This piece joins a submerged slurry pump to its hydraulic motor and holds the shaft between them. 60 a year.

Heights are from the pump casing's top face.
- Casing: 80 mm bore, and eight M8 threads on a 136 mm circle.
- Motor face at 168: ISO 3019-2, 100 mm spigot 8 mm long, four M10 on a 125 mm circle, flange 114 mm square. An O-ring, 100 mm inside and 2 mm thick, seals under it.
- Shaft bearings: a 7207 pair (72 mm outside) from 32 to 66, and a 6208 (80 mm) from 122 to 140. The pair runs in oil, filled through an M12 x 1.5 plug, and the shaft goes in from above.
- Face seal: its fixed ring, 45 mm across, sits from 9.5 to 16.5 and must run wet. Air collects under it when the pump fills.
- Torque 66 N m.
- The whole pump, 43 kg, is lifted by two 8 mm pins beside the motor flange. One must be able to carry it alone.

The bearings need one stiff, oil-tight housing with seats in line. Grey iron, sand-cast on its side round a core, puts metal where it is needed. The seats are then turned.

A round flange of 156 by 16 mm meets the casing with an 80 mm spigot. A column of 95 mm carries the bearings, and a 114 mm square head takes the motor. The bores widen upward, 72, 80, then 100 mm, so shaft and bearings go in from above. The seats are 0.02 mm tight, so the housing is first warmed by 60 °C, which opens the smaller one by 0.045 mm. A circlip groove holds the upper bearing. The wall beside that bearing is 7.5 mm.

A 6 mm hole runs from the seal's room out through the flange. It lets trapped air escape, so the seal stays wet. A boss on the column takes the oil plug.

Two lugs on the head have 9 mm holes with 7 mm of iron round them. The pull is upward, 9 mm out from the head, so it bends the lug. The root, 17.6 by 23.6 mm with rounded corners, has a section modulus of about 1500 mm³, so one alone sees 420 × 9 / 1500 = 2.5 MPa. Grey iron bears many times that.

Surfaces taper away from a parting through the axis, so the pattern draws.

CAD program (build123d, mm):

```python
"""Pedestal."""

import math
from functools import cache
from build123d import *

SIDES = (-1, 1)
LEAD_IN = 0.5
FOUNDRY_STOCK = 3
BORE_GRIP = 0.02
SLIP = 0.04
CLEAR = {3: 3.4, 5: 5.5, 6: 6.6, 8: 9, 10: 11, 12: 13.5, 16: 16.5}  # clearance holes
NECK_Z = 130
NECK_BORE = 80
NECK_BOLT_R = 68
NECK_SCREWS = 8
IMPELLER_HUB = (-24, 12)
IMPELLER_Z = 92
PEDESTAL_H, PEDESTAL_FLANGE_D, PEDESTAL_FLANGE_T, COLUMN_D, PEDESTAL_SPIGOT_L, PEDESTAL_STEP_D = 168, 156, 16, 96, 8, 108
HEAD_SQUARE, HEAD_CORNER, HEAD_H, HEAD_BOLT_R, HEAD_SPIGOT, HEAD_TAP = 114, 13, 26, 62.5, 100, 17  # ISO 3019-2 four-bolt flange, size 100, so that the motor fits
LOOP_HOLE = 9
LOOP_OUT = 66
LOOP_Z = 155
LOOP_LUG_W = 18
LOOP_LUG_R = 12
AIR_VENT_D, AIR_VENT_Z = 6, 6  # lets the air out from the top of the seal's room, toward +y
COLUMN_SEAM_ANGLE, COLUMN_SEAM_D, COLUMN_SEAM_H = -72, 4, 0.8
OIL_PLUG_Z = 104
OIL_BOSS_OUT = 51
OIL_BOSS_D = 24
FLANGE_RECESS = (105.4, 1.5)
THRUST_BEARING, THRUST_Z, TOP_BEARING, TOP_Z, TOP_CLIP = (35, 72, 17), 32, (40, 80, 18), 122, (80, 83.5, 2.5)  # 7207 pair, 6208
FACE_SEAL_L = 42.5
FACE_SEAT_D = 45
FACE_SEAT_T = 7
SEAT_LEAD_IN = 2
SEAL_ROOM_D = 62
HUB_TOP = IMPELLER_Z + IMPELLER_HUB[1] - NECK_Z  # from the flange's underside, which lies on the casing's top face; IMPELLER_Z and NECK_Z are from the casing's underside
SEAL_FACE_Z = HUB_TOP + FACE_SEAL_L - FACE_SEAT_T


def polar(r, degrees):
    return Vector(r, 0).rotate(Axis.Z, degrees)


def frame(origin, z, x=None):
    return Plane(origin=origin, x_dir=x, z_dir=z).location


def half_section(*points):
    """The section of a turned piece, from (diameter, z) or (diameter, z, chamfer) corners."""
    corners, outline = [Vector(p[0] / 2, p[1]) for p in points], []
    for k, (point, corner) in enumerate(zip(points, corners)):
        neighbours = (corners[k - 1], corners[(k + 1) % len(corners)])
        outline += [corner + (n - corner).normalized() * point[2] for n in neighbours] if len(point) > 2 else [corner]
    with BuildSketch(Plane.XZ) as section:
        with BuildLine():
            Polyline(*outline, close=True)
        make_face()
    return section.sketch


def rod(d, start, end, at=Location(), mode=Mode.ADD):
    """A round boss or bore along the z axis of a place."""
    with Locations(at * Pos(0, 0, (start + end) / 2)):
        Cylinder(d / 2, abs(end - start), mode=mode)


def bore(d, start, end, at=Location()):
    rod(d, start, end, at, Mode.SUBTRACT)


def drilled(d, depth, at=Location(), thread=0, thread_depth=0):
    """A blind hole with its drill point, down from a place; its thread is drawn at the major diameter."""
    point = d / 2 / math.tan(math.radians(59))
    mouth = ((thread, -thread_depth), (thread, 1)) if thread else ((d, 1),)
    steps = ((d, -thread_depth),) if thread else ()
    with BuildPart(mode=Mode.PRIVATE) as hole:
        revolve(half_section((0, 1), (0, -depth - point), (d, -depth), *steps, *mouth), Axis.Z)
    add(hole.part.moved(at), mode=Mode.SUBTRACT)


def clip_groove(clip, z, way=1):
    """Corners of a circlip's groove in a bore, from z on."""
    bore_d, groove_d, width = clip[0], clip[1], way * (clip[2] + 0.1)
    return (bore_d, z), (groove_d, z), (groove_d, z + width), (bore_d, z + width)


NECK_BOLTS = [polar(NECK_BOLT_R, (k + 0.5) * 360 / NECK_SCREWS) for k in range(NECK_SCREWS)]
TAP_ROOM = 3


def pedestal_blank(boss_stock=0):
    """Flange, column and square head, drafted for a parting through the axis."""
    foot, under, half, spigot = -PEDESTAL_SPIGOT_L, PEDESTAL_H - HEAD_H, HEAD_SQUARE / 2, NECK_BORE - SLIP
    with BuildPart() as lug:
        with BuildSketch(Plane((0, half - 6, LOOP_Z), (1, 0, 0), (0, 1, 0))):
            RectangleRounded(LOOP_LUG_W, HEAD_H - 2, 4)
        extrude(amount=LOOP_OUT + 2 * LOOP_LUG_R - half, taper=2)
        with BuildSketch(Plane.YZ):
            with Locations((LOOP_OUT, LOOP_Z)):
                Circle(LOOP_LUG_R)
                Rectangle(half, HEAD_H, align=(Align.MAX, Align.CENTER))
        extrude(amount=LOOP_LUG_W, both=True, mode=Mode.INTERSECT)
    with BuildPart() as blank:
        with BuildSketch(Plane.XY.offset(under - 3)) as head:
            Polygon((half + 1, 0), (half, half), (-half, half), (-half - 1, 0), (-half, -half), (half, -half), align=None)
            fillet([v for v in head.vertices() if abs(v.Y) > 1], HEAD_CORNER)
        extrude(amount=HEAD_H + 3)
        revolve(half_section((0, under - 3), (2 * HEAD_SQUARE, under + 1), (2 * HEAD_SQUARE, under - 3)), Axis.Z, mode=Mode.SUBTRACT)
        revolve(half_section((0, foot), (spigot, foot), (spigot, 0), (PEDESTAL_FLANGE_D, 0), (PEDESTAL_FLANGE_D, PEDESTAL_FLANGE_T), (PEDESTAL_STEP_D, PEDESTAL_FLANGE_T),
                             (PEDESTAL_STEP_D, PEDESTAL_FLANGE_T + FOUNDRY_STOCK + 1), (COLUMN_D - 1, PEDESTAL_FLANGE_T + 14), (COLUMN_D - 1, under + 2), (0, under + 2)), Axis.Z)
        rod(COLUMN_SEAM_D, PEDESTAL_FLANGE_T, under + 2, Pos(polar((COLUMN_D - 1 - COLUMN_SEAM_D) / 2 + COLUMN_SEAM_H, COLUMN_SEAM_ANGLE)))
        with PolarLocations(0, 2):
            add(lug.part)
        with BuildSketch(Plane((0, 8 - COLUMN_D / 2, OIL_PLUG_Z), (1, 0, 0), (0, -1, 0))):
            Circle(OIL_BOSS_D / 2)
        extrude(amount=OIL_BOSS_OUT + boss_stock - COLUMN_D / 2 + 8, taper=3)
    return blank.part


PEDESTAL_RELIEF_D, PEDESTAL_THROAT_D = 60, 36
AIR_VENT, AIR_VENT_L = frame((0, PEDESTAL_FLANGE_D / 2, AIR_VENT_Z), (0, 1, 0)), (PEDESTAL_FLANGE_D - SEAL_ROOM_D) / 2 + 1


@cache
def make_pedestal():
    seat, foot, top = THRUST_BEARING[1] - BORE_GRIP, -PEDESTAL_SPIGOT_L, TOP_BEARING[1] - BORE_GRIP
    pair, clip, recess = THRUST_Z + 2 * THRUST_BEARING[2], TOP_Z + TOP_BEARING[2], PEDESTAL_H - FLANGE_RECESS[1]
    mouth_d, floor, pilot = FACE_SEAT_D + 2 * SEAT_LEAD_IN * math.tan(math.radians(20)), SEAL_FACE_Z + FACE_SEAT_T, PEDESTAL_H - PEDESTAL_SPIGOT_L - 1
    with BuildPart() as pedestal:
        add(pedestal_blank())
        revolve(half_section((0, foot), (SEAL_ROOM_D, foot), (SEAL_ROOM_D, SEAL_FACE_Z), (mouth_d, SEAL_FACE_Z), (FACE_SEAT_D, SEAL_FACE_Z + SEAT_LEAD_IN), (FACE_SEAT_D, floor), (PEDESTAL_THROAT_D, floor),
                             (PEDESTAL_THROAT_D, THRUST_Z - 4), (PEDESTAL_RELIEF_D, THRUST_Z - 4), (PEDESTAL_RELIEF_D, THRUST_Z), (seat, THRUST_Z), (seat, pair + 2), (seat + 1, pair + 4), (seat + 1, TOP_Z - 8),
                             (top, TOP_Z - 4), *clip_groove((top, *TOP_CLIP[1:]), clip), (top, pilot - 2), (top + 2, pilot), (HEAD_SPIGOT, pilot), (HEAD_SPIGOT, recess, LEAD_IN), (FLANGE_RECESS[0], recess), (FLANGE_RECESS[0], PEDESTAL_H), (0, PEDESTAL_H)), Axis.Z, mode=Mode.SUBTRACT)
        for point in NECK_BOLTS:
            bore(CLEAR[8], 0, PEDESTAL_FLANGE_T, Pos(point))
        for k in range(4):
            drilled(8.5, HEAD_TAP + TAP_ROOM, Pos(polar(HEAD_BOLT_R, 45 + 90 * k) + (0, 0, PEDESTAL_H)), 10, HEAD_TAP)
        for side in SIDES:
            bore(LOOP_HOLE, -LOOP_LUG_W, LOOP_LUG_W, frame((0, side * LOOP_OUT, LOOP_Z), (1, 0, 0)))
        bore(12, 0, OIL_BOSS_OUT + 1, frame((0, 0, OIL_PLUG_Z), (0, -1, 0)))
        drilled(AIR_VENT_D, AIR_VENT_L, AIR_VENT)
    return pedestal.part


result = make_pedestal()
```
